Two earthing brushes and the plug connections at the back of a plasma gun need a cover that slides off rearwards over a 71.8 mm gland plate, with all lines still connected. It closes the 51 mm between a rear cap and an end shield, both 90 mm across, each with a spigot 77.9 mm in diameter and 2 mm long; four M3 screws run from cap to shield on a radius of 42 mm, the first 22.5° above the horizontal on the right as seen from the shield, and every 90° on, and the fixed brush caps reach 38.4 mm from the axis. Leaked air and brush dust come straight down from a 4 mm outlet 44.5 mm from the cap's face, the outside can be touched and must be earthed, and 500 are made a year for indoor use.

What matters here is a clear bore and a way for four long screws. A plain ring, turned from 6061 tube, gives both.

The bore is 78 mm. It fits the two spigots with 0.1 mm of play, passes the gland plate, and clears the brush caps by 39 - 38.4 = 0.6 mm. With 90 mm outside, flush with its neighbours, the wall is 6 mm, and the screws run inside it, where they meet neither wires nor brushes.

A 3.4 mm hole 51 mm deep would be 15 diameters, and the drill could wander out of the wall. I drill from both ends: 4 mm wide for the first 28 mm from the rear, then 3.4 mm. Each drill goes only about 7 diameters deep, the wider part forgives a small offset, and at least 1 mm of wall remains on either side.

A 4 mm hole underneath, in line with the outlet, lets air and dust fall out. The ring is anodised, but its seats stay bare to carry the earth bond. The faces of cap and shield that they meet must be bare too.

The part in build123d (millimetres):

```python
"""Rear housing. Its rear end, which meets the cap's face, lies on z = 0; its underside points to -Y."""

import math
from build123d import *

CORNER_R = 0.6
GUN_R, EDGE = 45, 0.4
S_REAR = 10
S_SHIELD = 61
TIE_R = 42
REAR_TIE_ANGLE = 22.5
REAR_BORE = 78
FIT = 0.05
TIE_RELIEF = (4, 28)
S_BRUSH = 54.5
BREATHER_D = 4  # leaked air leaves straight down, with the brushes' dust
CLEAR = {3: 3.4, 4: 4.5, 5: 5.5}
UP = (Align.CENTER, Align.CENTER, Align.MIN)
Y = Vector(0, 1, 0)
CUT = Mode.SUBTRACT


def outline(points, plane=Plane.XZ, rounded=()):
    with BuildSketch(plane) as sketch:
        with BuildLine():
            Polyline(*points, close=True)
        make_face()
        for point in rounded:
            fillet(sketch.vertices().sort_by_distance(point)[0], CORNER_R)
    return sketch.sketch


def circle_of(radius, count, start):
    return [(radius * math.cos(a), radius * math.sin(a)) for a in (math.radians(start + 360 * k / count) for k in range(count))]


def stand(origin, z_dir, x_dir=None):
    return Plane(origin, x_dir=x_dir, z_dir=z_dir).location


def drill(points, d, start, end):
    """Holes along z in the piece that is being built."""
    with Locations(*[(x, y, (start + end) / 2) for x, y in points]):
        Cylinder(d / 2, abs(end - start), mode=CUT)


def turned(*points):
    """Revolves a section, given as diameter and z, into the piece that is being built. Its square outside corners are broken."""
    with BuildSketch() as section:
        add(outline([(d / 2, z) for d, z in points], Plane.XY))
        face, square = section.face(), []
        for vertex in section.vertices():
            at = Vector(vertex)
            a, b = (edge.center() - at for edge in section.edges() if edge.distance_to(vertex) < 1e-6)
            if at.X > 0 and abs(a.dot(b)) < 1e-6 and min(a.length, b.length) > EDGE and face.is_inside(at + (a.normalized() + b.normalized()) * FIT):
                square.append(vertex)
        chamfer(square, EDGE)
    revolve(Plane.XZ * section.sketch, Axis.Z)


REAR_TIES = circle_of(TIE_R, 4, REAR_TIE_ANGLE)
GUN_D = 2 * GUN_R

length = S_SHIELD - S_REAR
with BuildPart() as housing:
    turned((GUN_D, 0), (GUN_D, length), (REAR_BORE, length), (REAR_BORE, 0))
    drill(REAR_TIES, CLEAR[3], 0, length)
    drill(REAR_TIES, TIE_RELIEF[0], 0, TIE_RELIEF[1])
    with Locations(stand((0, 0, S_BRUSH - S_REAR), -Y)):  # in line with the outlet for air and dust
        Cylinder(BREATHER_D / 2, GUN_D, align=UP, mode=CUT)

result = housing.part
```
